- An end wall of the welded steel case of a gamma detector, which turns to any angle.
- Datum: upper face of the case's base plate, at its middle.
- Side walls: inner faces 510 mm apart, welded to this part.
- Lid: underside 173 mm above the datum, 5 mm thick, held by M5 × 12 screws. Two enter this part, 130 mm to each side of the middle.
- An 8 mm lead plate of 7 kg is glued to its inner face.
- On one of a case's two ends, an M6 earth stud stands on the outside, 150 mm to one side and 143 mm up.
- Loads: lid with its lead and electronics, 60 kg on eight screws when upside down; a 110 kg collimator under the base, half of it toward each end.
- 240 a year.

The lid's screws, not the weight, set the thickness. As a beam 173 mm deep between the side walls, a 10 mm plate carries half the collimator, 540 N, with 540 × 510 / 4 = 69 N·m and only 1.4 MPa.

The M5 screws, however, go into its upper edge. In 10 mm, 2.5 mm of steel remains on each side of the thread. Upside down, each screw holds 60 × 9.81 / 8 = 74 N. The threads are 10 mm deep and the screws use 7 mm of that.

So the part is a flat plate of S235, 510 × 173 × 10 mm, laser-cut, then drilled and tapped. It needs no folds, because base and sides are welded to it. The M6 hole for the earth stud is tapped straight through. Nothing stands out of the inner face, so the lead lies flat.

The part in build123d (millimetres):

```python
"""Head end. z = 0 lies 63 above the datum, and x = 0 in the middle of the plate's thickness."""

import math
from build123d import *

BASE_Z = (-75, -63)
CASE_X = 335
CASE_Y = 265
CASE_T = 10
CASE_Z = (BASE_Z[1], 110)
LID_END_SCREWS = (CASE_X - CASE_T / 2, 130)
HEAD_EARTH = (-150, 80)
ADD, CUT = Mode.ADD, Mode.SUBTRACT
WAYS = {"+X": (1, 0, 0), "-X": (-1, 0, 0), "+Y": (0, 1, 0), "-Y": (0, -1, 0), "+Z": (0, 0, 1), "-Z": (0, 0, -1)}
TURNS = {"+X": Rot(0, 90, 0), "-X": Rot(0, -90, 0), "+Y": Rot(-90, 0, 0), "-Y": Rot(90, 0, 0), "+Z": Rot(0, 0, 0), "-Z": Rot(180, 0, 0)}
PLANES = {"X": Plane.YZ, "Y": Plane.XZ, "Z": Plane.XY}
PITCH = {3: 0.5, 4: 0.7, 5: 0.8, 6: 1, 8: 1.25, 10: 1.5, 12: 1.75, 14: 2}


def both(half, middle=0):
    return middle - half, middle + half


def spot(axis, point, level):
    return {"X": (level, *point), "Y": (point[0], level, point[1]), "Z": (*point, level)}[axis]


def on(way, level, points):
    """Places whose z points that way."""
    return [Pos(spot(way[1], point, level)) * TURNS[way] for point in points]


def rounds(axis, points, d, span, mode=ADD):
    with Locations(*on("+" + axis, sum(span) / 2, points)):
        Cylinder(d / 2, abs(span[1] - span[0]), mode=mode)


def holes(axis, points, d, span):
    rounds(axis, points, d, span, CUT)


def blind(way, level, points, d, depth):
    """Tapped holes in a face that looks that way, with the core hole below the thread."""
    down = -1 if way[0] == "+" else 1
    holes(way[1], points, d, (level, level + down * depth))
    holes(way[1], points, round(d - PITCH[d], 1), (level, level + down * (depth + 3 * PITCH[d])))


def slab(axis, span, face, mode=ADD):
    extrude(Pos(spot(axis, (0, 0), min(span))) * (PLANES[axis] * face), abs(span[1] - span[0]), dir=WAYS["+" + axis], mode=mode)


def shifted(rows, shift, closed):
    """The rows moved to their left, each radius with them."""
    points, out = [Vector(u, v) for u, v, _ in rows], []
    for k, here in enumerate(points):
        before = (here - points[k - 1]).normalized() if closed or k else None
        after = (points[(k + 1) % len(rows)] - here).normalized() if closed or k < len(rows) - 1 else before
        before = after if before is None else before
        left = Vector(-before.Y - after.Y, before.X + after.X) / (1 + before.dot(after))
        r = rows[k][2] and max(rows[k][2] - math.copysign(1, before.cross(after).Z) * shift, 0)
        out.append((here + left * shift, before, after, r))
    return out


def path(rows, shift=0, closed=False):
    """Straights and tangent arcs along the rows."""
    corners, edges = [], []
    for here, before, after, r in shifted(rows, shift, closed):
        half = math.acos(max(min(before.dot(after), 1), -1)) / 2
        a, b = here - before * r * math.tan(half), here + after * r * math.tan(half)
        corners.append((a, b))
        if r and half > 1e-6:
            edges.append(Edge.make_three_point_arc(a, here + (after - before).normalized() * r * (1 / math.cos(half) - 1), b))
    edges += [Edge.make_line(p[1], q[0]) for p, q in zip(corners, corners[1:] + corners[:closed]) if (p[1] - q[0]).length > 1e-6]
    return edges, corners[0][0], corners[-1][1]


def outline(rows, inset=0):
    """A face inside rows that run anticlockwise."""
    face = Face(Wire(path(rows, inset, True)[0]))
    return face if face.normal_at().Z > 0 else -face


def oblong(w, h, r=0, middle=(0, 0)):
    return outline([(middle[0] + u * w / 2, middle[1] + v * h / 2, r) for u, v in ((-1, -1), (1, -1), (1, 1), (-1, 1))])


with BuildPart() as p:
    slab("X", both(CASE_T / 2), oblong(2 * (CASE_Y - CASE_T), CASE_Z[1] - CASE_Z[0], 2, (0, sum(CASE_Z) / 2)))
    blind("+Z", CASE_Z[1], [(0, y) for y in both(LID_END_SCREWS[1])], 5, 10)
    holes("X", [HEAD_EARTH], 6, both(CASE_T))

result = p.part
```
